Two of these discs, one on a motor shaft and one on a rotor spindle in vacuum, face each other through a fixed 1.5 mm stainless plate and pass 0.18 N m by magnets at up to 1,600 rpm; that makes 800 a year. Each carries four magnets of 15 x 10 mm, closed in by plugs 15.14 mm in diameter and 3 mm thick, and must run 1.5 mm from the plate on a 10 mm shaft whose 3 mm cross hole lies 18.5 mm from the plate, in a space 66 mm wide. On the spindle's side a bearing housing with a 23 mm opening ends 23 mm from the plate, and the bearing's inner ring inside it, 26 mm from the plate, should stop the spindle from lifting more than 0.5 mm; water and ethanol vapour reach this disc, and the magnets draw the pair together with an estimated 75 N.

The magnets should sit close to the plate yet out of the vapour. Their pockets are therefore cut from the back and leave a floor of 0.8 mm at the face. Magnet to magnet, the gap is 2 x 0.8 + 3 x 1.5 = 6.1 mm. The pull presses each magnet onto its floor, so neither glue nor plug carries it.

The disc is turned from aluminium 6061-T6 and anodised. A steel floor would lead the field sideways from pole to pole instead of across the gap.

At 60 mm diameter it clears the space by 3 mm a side. The pockets, 15.1 mm wide, lie on a 41 mm circle, with 2 mm of metal outside them and 1 mm between them and the 24 mm hub.

A 3 mm cross hole, 17 mm from the face, takes the torque and also sets the 1.5 mm air gap. Beyond the hub a 14 mm nose passes into the bearing housing and ends 0.5 mm short of the inner ring, so it catches the spindle if someone pulls it up.

The part in OpenSCAD (millimetres):

```openscad
// Coupling disc. Four magnets, poles in turn, are bedded in epoxy from the back and pull against the floors of their pockets; origin on its face.

$fn = 96;
eps = 0.01;

WELL_Z = -46;
BEARING_BORE = 10;
BEARING_W = 8;
SPACER_H = 6;
LIP_Z = 2;
CLIP_Z = LIP_Z - 2 * BEARING_W - SPACER_H;
MAGNET_SEAT = 15.1;
MAGNET_H = 10;
MAGNET_R = 20.5;
MAGNET_FLOOR = 0.8;
PLUG_H = 3;
DISC_D = 60;
DISC_T = MAGNET_FLOOR + MAGNET_H + PLUG_H;
DISC_HUB = [24, 20.5];
DISC_NOSE = 14;
DISC_PIN_Z = 17;
AIR_GAP = 1.5;
END_PLAY = 0.5;
DISC_Z = WELL_Z + AIR_GAP;
DISC_H = CLIP_Z - END_PLAY - DISC_Z;
PIN_D = 3;

hub_d = DISC_HUB[0];
hub_h = DISC_HUB[1];

module disc() {
    difference() {
        rotate_extrude()
            polygon([
                [BEARING_BORE / 2, 0],
                [DISC_D / 2, 0],
                [DISC_D / 2, DISC_T],
                [hub_d / 2, DISC_T],
                [hub_d / 2, hub_h],
                [DISC_NOSE / 2, hub_h],
                [DISC_NOSE / 2, DISC_H],
                [BEARING_BORE / 2, DISC_H]
            ]);

        for (a = [0 : 90 : 270])
            rotate([0, 0, a])
                translate([MAGNET_R, 0, MAGNET_FLOOR])
                    cylinder(d = MAGNET_SEAT, h = MAGNET_H + PLUG_H + eps);

        translate([0, 0, DISC_PIN_Z])
            rotate([0, 90, 0])
                cylinder(d = PIN_D, h = hub_d + 2, center = true);
    }
}

disc();
```
